A robot's wire feeder is a box between two end plates. This part closes its near side and the adjoining strip of the top; a hinged door closes the rest. Datum: front lower corner of the end plates' near edges; x to the rear, y inward, z up; mm.

- End plates: 12 thick, at x 0 to 12 and 253 to 265, 123.5 high. M4 threads in their near edges at x 6 and 259, z 15 and 114.
- The door's top starts at y 13, with its outer face at z 126.
- A gearbox of 88 diameter passes out through the near side, centred on x 131, z 47.
- Two M4 screws beside it, at x 76 and 186, z 40, should stay within reach.
- The gearbox's motor, of 72 diameter, lies outside, no nearer than y -5.5. It slants up to the rear and crosses in front of the thread at x 259, z 114.
- The gearbox sits on a drive plate, which carries no current and fills the space between the end plates at y 4 to 14, z 4 to 118. The case's floor lies at z 0.
- The cover should come off with the gearbox in place.
- Live wire inside; spatter and dust outside; carried on the arm, so light.
- 400 a year.

Two flat faces at a right angle make this a sheet part with one bend: 2 mm 5052-H32, laser-cut, bent and powder-coated. That is light, and this alloy bends well.

The side is 265 mm long and screwed to the end plates' edges. Its top lip reaches to y 12.5, which leaves 0.5 mm to the door, and its upper face lies level with the door's at z 126. The lip also stiffens the long upper edge.

The opening for the gearbox runs out through the lower edge, so the cover lifts straight up past it once four screws are out. It is 134 mm wide, to leave the two screws beside it within reach, and 100 mm high, 9 mm above the gearbox. The side's lower edge stops 0.5 mm above that of the end plates.

The upper rear screw sits behind the motor, with about 15 mm free before its head. It takes a ball-ended 2.5 mm key, held aslant past the motor's end.

Behind the opening, the drive plate keeps fingers off the live wire and stops most spatter. Dust can still pass through the 4 mm slots under the plate and between it and the side.

The part in CadQuery (millimetres):

```python
"""Feeder cover. Here x runs to the front, so that the brief's x counts negative, and the end plates' near edges lie at y = 14; z is the brief's."""

import cadquery as cq

CLEARANCE = {3: 3.4, 4: 4.5, 5: 5.5, 6: 6.6, 8: 9, 10: 11}

CASE_LONG, CASE_HIGH, CASE_Y, CASE_SHEET, END_THICK = 265, 126, (12, 92), 2, 12
CASE_WINDOW = ((-196, -62), 100)
DOOR_EDGE, DOOR_GAP = 27, 0.5
END_X = (-END_THICK / 2, -CASE_LONG + END_THICK / 2)
CASE_SCREWS = [(x, z) for x in END_X for z in (15, 114)]  # M4


near = CASE_Y[0]

# The bend has the thickness as inner radius.
cover = (
    cq.Workplane("YZ")
    .polyline(
        [
            (DOOR_EDGE - DOOR_GAP, CASE_HIGH),
            (near, CASE_HIGH),
            (near, DOOR_GAP),
            (near + CASE_SHEET, DOOR_GAP),
            (near + CASE_SHEET, CASE_HIGH - CASE_SHEET),
            (DOOR_EDGE - DOOR_GAP, CASE_HIGH - CASE_SHEET),
        ]
    )
    .close()
    .extrude(-CASE_LONG)
    .edges("<Y and >Z")
    .fillet(2 * CASE_SHEET)
    .edges(cq.selectors.NearestToPointSelector((-CASE_LONG / 2, near + CASE_SHEET, CASE_HIGH - CASE_SHEET)))
    .fillet(CASE_SHEET)
)

(left, right), top = CASE_WINDOW
window = (
    cq.Workplane("XY", origin=(left, near, -10))
    .box(right - left, CASE_SHEET, top + 10, centered=False)
    .edges("|Y")
    .fillet(5)
)

holes = (
    cq.Workplane("XZ", origin=(0, near, 0))
    .pushPoints(CASE_SCREWS)
    .circle(CLEARANCE[4] / 2)
    .extrude(-CASE_SHEET)
)

result = cover.cut(window).cut(holes)
```
